A prosthetic hand hangs on its wrist by this yoke, which turns about the flexion axis. Datum: that axis, at the wrist's middle plane; x toward the forearm, y across, z up.
- Palm: flat wall at x = −41.5, with four M3 threads at y = ±7, z = ±5.
- Drive side: servo horn with its face at y = 19, four M2.5 threads on a 13.5 mm circle, and a central screw with a 5.7 mm head to be reached from outside.
- Free side: a bearing boss with a 14 mm spigot, to be bonded in, outside a frame cheek at y = −18.5.
- The wrist frame between the sides sweeps a 32 mm radius through ±60°.
- A wire clip needs an M2.5 thread on the drive side at x = −21.5, z = 6.5.
- At most 48 mm wide overall.
- Peak torque 2 N m, all from the horn.
- 10 needed yearly.

Two arms and a web make a plain U, so I cut it from 3 mm sheet and bend it twice. Milling it from solid would turn most of the block into chips. 5052-H32 takes an inside bend radius of 3 mm, equal to its thickness, where 6061-T6 is liable to crack.

The arms stand 38 mm apart inside. That puts one on the horn's face and leaves 0.5 mm to the cheek. The web's inner face is 38.5 mm from the axis, so the frame and the M3 heads pass each other.

The arms are 20 mm high with round ends. The drive arm takes the whole 2 N m. Through its horn holes the section modulus is about 159 mm³, which gives 13 MPa. Stiffness and thread length therefore set the thickness, not strength. A 6.5 mm hole admits the central screw's head. The other arm has a reamed 14 mm hole for the boss.

The part in CadQuery (millimetres):

```python
"""Yoke."""

import cadquery as cq

PLATE = 3
LEAD_IN = 0.3
CLEARANCE = {2: 2.4, 2.5: 2.9, 3: 3.4, 4: 4.3, 5: 5.5}
FLEXION_X = -94.5
YOKE_HALF, YOKE_H, YOKE_BEND, YOKE_SCREW = 22, 20, 3, (7, 5)  # the brake leaves its corners round
HORN_CIRCLE = 13.5
BOSS_SPIGOT = 14
LEAD_CLIP_X = -21.5
LEAD_CLIP_Z = 6.5
WALL_X = -141
WALL_T = 5

YOKE_WEB = WALL_X + WALL_T - FLEXION_X

inner, web = YOKE_HALF - PLATE, YOKE_WEB + PLATE
bend_x, bend_y = web + YOKE_BEND, inner - YOKE_BEND

# Bent strip
yoke = (
    cq.Workplane("XY", origin=(0, 0, -YOKE_H / 2))
    .moveTo(0, -YOKE_HALF)
    .lineTo(0, -inner)
    .lineTo(bend_x, -inner)
    .tangentArcPoint((web, -bend_y), relative=False)
    .lineTo(web, bend_y)
    .tangentArcPoint((bend_x, inner), relative=False)
    .lineTo(0, inner)
    .lineTo(0, YOKE_HALF)
    .lineTo(bend_x, YOKE_HALF)
    .tangentArcPoint((YOKE_WEB, bend_y), relative=False)
    .lineTo(YOKE_WEB, -bend_y)
    .tangentArcPoint((bend_x, -YOKE_HALF), relative=False)
    .close()
    .extrude(YOKE_H)
)

# Round ends of the two arms
horn_face = cq.Workplane("XZ", origin=(0, YOKE_HALF, 0))
boss_face = cq.Workplane("XZ", origin=(0, -inner, 0))
yoke = yoke.union(horn_face.circle(YOKE_H / 2).extrude(PLATE))
yoke = yoke.union(boss_face.circle(YOKE_H / 2).extrude(PLATE))

# Screws through the web
yoke = yoke.cut(
    cq.Workplane("YZ", origin=(YOKE_WEB, 0, 0))
    .rarray(2 * YOKE_SCREW[0], 2 * YOKE_SCREW[1], 2, 2)
    .circle(CLEARANCE[3] / 2)
    .extrude(PLATE)
)

# Horn screws, centre hole and lead clip tap
yoke = yoke.cut(
    horn_face.polarArray(HORN_CIRCLE / 2, 45, 360, 4).circle(CLEARANCE[2.5] / 2).extrude(PLATE)
)
yoke = yoke.cut(horn_face.circle(6.5 / 2).extrude(PLATE))
yoke = yoke.cut(horn_face.center(LEAD_CLIP_X, LEAD_CLIP_Z).circle(2.5 / 2).extrude(PLATE))

# Reamed seat with its lead-in
yoke = yoke.cut(boss_face.circle(BOSS_SPIGOT / 2).extrude(PLATE))
yoke = yoke.faces("<Y").edges(cq.selectors.RadiusNthSelector(0)).chamfer(LEAD_IN)

result = yoke
```
